- Centre bearing on which the upper half of a folding drone frame swings 75° by hand over the lower half.
- Datum: top face of the lower deck, at the pivot's axis.
- Deck: 3 mm thick, with an 84 mm hole, and four 5.3 mm holes on a 95 mm circle.
- Stacked on the deck: a washer, a 4 mm turntable bored 104, and a second washer. Washers are 1.5 thick, 105 inside, 120 outside.
- Four shoulder screws come up through the deck, each with a spring under it that pulls with 310 N. The 5 mm shoulder ends 0.5 above the deck; the M4 thread beyond it is 8 long.
- Power leads with 11 mm plugs and two signal leads must pass through the middle.
- Two 35 mm frame tubes cross at the pivot's axis, at right angles when unfolded. The upper one's underside is 10 mm above the datum, the lower one's top 7.5 mm below it. The leads come down beside the upper one, cross the middle between the two and go on down beside the lower one, so that the fold only bends them.
- Wet and dusty surroundings; 20 a year.

The ring must press the stack together, centre the turntable and leave the middle open. It is turned from thick 6061-T6 tube, as every working face is round.

A 103.7 mm journal runs in the turntable's 104 bore, and a 120 mm flange covers the upper washer. The stack is 7 mm high but the journal only 6.5, so the ring stands 0.5 mm clear of the deck. All 1,240 N of spring force therefore goes into the washers, and wear is taken up. With a journal longer than the stack the ring would sit on the deck and the turntable would rattle.

An 83.8 mm spigot enters the deck's hole and takes side load off the screws. The M4 threads run through the full 9 mm, enough for the screws' 8. The bore is 79 mm, with chamfered edges where leads rub. Flange stress from the springs is only about 16 MPa at 2.5 mm thick. The flange's top is 9.5 mm above the deck, 0.5 under the upper tube, so there is no room for a thicker one. Hard anodising protects the sliding faces.

CAD program (CadQuery, mm):

```python
"""Pivot ring. z = 0 is the underside round the spigot, 0.5 above the deck's top face; z points up."""

import cadquery as cq

LEAD_IN = 0.5
WASHER_T, TABLE_T = 1.5, 4  # thickness of each washer and of the turntable
PIVOT_BORE, PIVOT_SPIGOT, PIVOT_D, PIVOT_FLANGE, PIVOT_PCD = 79, 84, 104, 120, 95
PIVOT_SPIGOT_H, PIVOT_FLANGE_T, SPIGOT_PLAY, JOURNAL_PLAY, JOURNAL_EDGE = 3, 2.5, 0.2, 0.3, 0.3
PIVOT_GAP = 0.5
PIVOT_H = 2 * WASHER_T + TABLE_T - PIVOT_GAP

bore, spigot, journal, flange = PIVOT_BORE / 2, (PIVOT_SPIGOT - SPIGOT_PLAY) / 2, (PIVOT_D - JOURNAL_PLAY) / 2, PIVOT_FLANGE / 2
low, top, c = -PIVOT_SPIGOT_H, PIVOT_H + PIVOT_FLANGE_T, LEAD_IN

part = (
    cq.Workplane("XZ")
    .polyline([(bore, low + c), (bore + c, low), (spigot - c, low), (spigot, low + c), (spigot, 0), (journal - JOURNAL_EDGE, 0), (journal, JOURNAL_EDGE),
               (journal, PIVOT_H), (flange, PIVOT_H), (flange, top), (bore + c, top), (bore, top - c)])
    .close()
    .revolve(360, (0, 0, 0), (0, 1, 0))
    .faces(">Z")
    .workplane(origin=(0, 0, 0))
    .polarArray(PIVOT_PCD / 2, 45, 360, 4)
    .hole(4)
)

result = part
```
